The back of a gripper's fixed jaw needs a replaceable rubbing strip, so that the top edges of neighbouring cartons meet it and not the jaw. The jaw is an aluminium plate 490 mm wide and 12.7 mm thick; measured down from its top, the bend ends at 38 mm and the first slots begin at 112 mm. That region flexes at every grip, millions of times a year, and may bear no weld; nothing may stand proud to catch cardboard, and 60 strips a year will do.

The strip lies on the flat between bend and slots: 490 mm long, from 38 to 88 mm down, so 50 mm wide. It spans the jaw's whole width and leaves no open end for a carton to catch.

It is 5052-H32, the same family as the jaw, so the two expand alike and do not corrode each other. Laser cutting from 4.76 mm sheet needs no tool.

With welding ruled out, four countersunk M5 screws hold it, 150 mm apart on its middle line, the outer ones 20 mm from the ends. Their countersinks are 2.9 mm deep, so the sheet is thick enough to take the heads flush.

The outline is chamfered 0.4 mm on the outer side, where cardboard slides past. At the lower edge that alone would be too little: as the jaw comes down beside a carton, the carton's top edge slides up the jaw's back and would meet a square step of 4.4 mm, which can catch it. So the lower edge has a milled bevel on the outer side, 12 mm wide and 4.3 mm deep; this leaves an edge of 0.5 mm and stays 7 mm clear of the countersinks. The bevel's two ends are broken with a file. The strip is painted.

The part in build123d (millimetres):

```python
"""Jaw strip, drawn lying flat: y = 0 is the jaw's top and -Y leads down the jaw; z = 0 is the strip's outer side and +Z points to the jaw."""

import math
from collections import namedtuple
from functools import cache
from build123d import *

UP, DOWN = (0, 0, 1), (0, 0, -1)
PIPE_THREAD = 16.662  # G 3/8
PITCH = {3: 0.5, 4: 0.7, 5: 0.8, 6: 1, 8: 1.25, 10: 1.5, 12: 1.75, 16: 2, 20: 2.5, PIPE_THREAD: 1.337}
CLEARANCE = {3: 3.4, 4: 4.5, 5: 5.5, 6: 6.6, 8: 9, 10: 11, 12: 13.5, 16: 17.5, 20: 22}
EDGE = 0.4  # chamfer on the machined edges that a hand meets


def polar(r, angle, at=(0, 0)):
    return (at[0] + r * math.cos(math.radians(angle)), at[1] + r * math.sin(math.radians(angle)))


def grid(xs, ys):
    return [(x, y) for x in xs for y in ys]


def level(points, z):
    return [(x, y, z) for x, y in points]


JAW_WIDTH = 490
FIXED_JAW_SHEET = 12.7
FIXED_JAW_BEND = 25.4
STRIP_SHEET = 4.76
STRIP_LOW = 88
STRIP_BEVEL = (12, 4.3)  # width and depth, on the lower edge's outer side: a carton's top edge slides up it as the jaw comes down
STRIP_TOP = FIXED_JAW_BEND + FIXED_JAW_SHEET
STRIP_SCREWS = grid((-225, -75, 75, 225), (-(STRIP_TOP + STRIP_LOW) / 2,))  # flush and painted over: the jaw's root bears no weld
Holes = namedtuple("Holes", "name kind d depth places way lead angle fine", defaults=(DOWN, 0, 45, None))


def sunk(name, size, depth, places, way=DOWN):
    """Clearance holes with a countersink for ISO 10642."""
    return Holes(name, "drill", CLEARANCE[size], depth, places, way, (2.24 * size - CLEARANCE[size]) / 2)


def lead_length(width, angle):
    return round(width / math.tan(math.radians(angle)), 3)


def pilot(holes):
    """Diameter and full depth of the drill that opens a hole."""
    if holes.kind == "tap":
        pitch = holes.fine or PITCH[holes.d]
        return round(holes.d - pitch + 0.01, 1), holes.depth + 2.5 * pitch
    return (holes.d - 0.2 if holes.d <= 13 else holes.d - 0.5, holes.depth + 0.5) if holes.kind == "ream" else (holes.d, holes.depth)


def turned(profile):
    with BuildPart() as part:
        with BuildSketch(Plane.XZ):
            Polygon(*[p for p, q in zip(profile, profile[1:] + profile[:1]) if math.dist(p, q) > 1e-6], align=None)
        revolve(axis=Axis.Z)
    return part.part


def cut(table):
    """Cuts a table of holes from the part in hand."""
    for holes in table:
        r, (d, depth) = holes.d / 2, pilot(holes)
        full = depth if holes.kind == "ream" else holes.depth
        point = 0 if holes.kind in ("bore", "counterbore") else d / 2 / math.tan(math.radians(59))
        tool = turned([(0, -0.2), (r + holes.lead, -0.2), *([(r + holes.lead, 0), (r, lead_length(holes.lead, holes.angle))] if holes.lead else []),
                       (r, full), (d / 2, full), (d / 2, depth), (0, depth + point)])
        add([Plane(place, z_dir=holes.way) * tool for place in holes.places], mode=Mode.SUBTRACT)


def outline(corners):
    """A face inside straight lines that meet in round corners."""
    arcs = []
    for before, (x, y, r), after in zip(corners[-1:] + corners[:-1], corners, corners[1:] + corners[:1]):
        here = Vector(x, y)
        a, b = (Vector(*before[:2]) - here).normalized(), (Vector(*after[:2]) - here).normalized()
        half = math.acos(a.dot(b)) / 2
        arcs.append((here + a * (r / math.tan(half)), here + (a + b).normalized() * (r / math.sin(half) - r), here + b * (r / math.tan(half))))
    face = Face(Wire([e for arc, following in zip(arcs, arcs[1:] + arcs[:1]) for e in (Edge.make_three_point_arc(*arc), Edge.make_line(arc[2], following[0]))]))
    return face if face.normal_at().Z > 0 else -face


def oblong(x, y, length, width, r, turn=0):
    return [(*polar(v, turn + 90, polar(u, turn, (x, y))), r) for u, v in ((-length / 2, -width / 2), (length / 2, -width / 2), (length / 2, width / 2), (-length / 2, width / 2))]


def plate(face, thickness, holes=(), broken=None):
    """Its outline is chamfered on the side that "broken" points to."""
    with BuildPart() as piece:
        extrude(face, amount=thickness, dir=UP)
        if broken:
            chamfer(piece.faces().sort_by(Axis((0, 0, 0), broken))[-1].outer_wire().edges(), EDGE)
        cut(holes)
    return piece.part


STRIP_HOLES = [sunk("screws", 5, STRIP_SHEET + 1, level(STRIP_SCREWS, 0), UP)]


def strip_flat():
    return outline(oblong(0, -(STRIP_TOP + STRIP_LOW) / 2, JAW_WIDTH, STRIP_LOW - STRIP_TOP, 2))


@cache
def make_jaw_strip():
    width, depth = STRIP_BEVEL
    with BuildPart() as strip:
        add(plate(strip_flat(), STRIP_SHEET, STRIP_HOLES, broken=DOWN))
        split(bisect_by=Plane((0, width - STRIP_LOW, 0), z_dir=(0, depth, width)))
    return strip.part


result = make_jaw_strip()
```
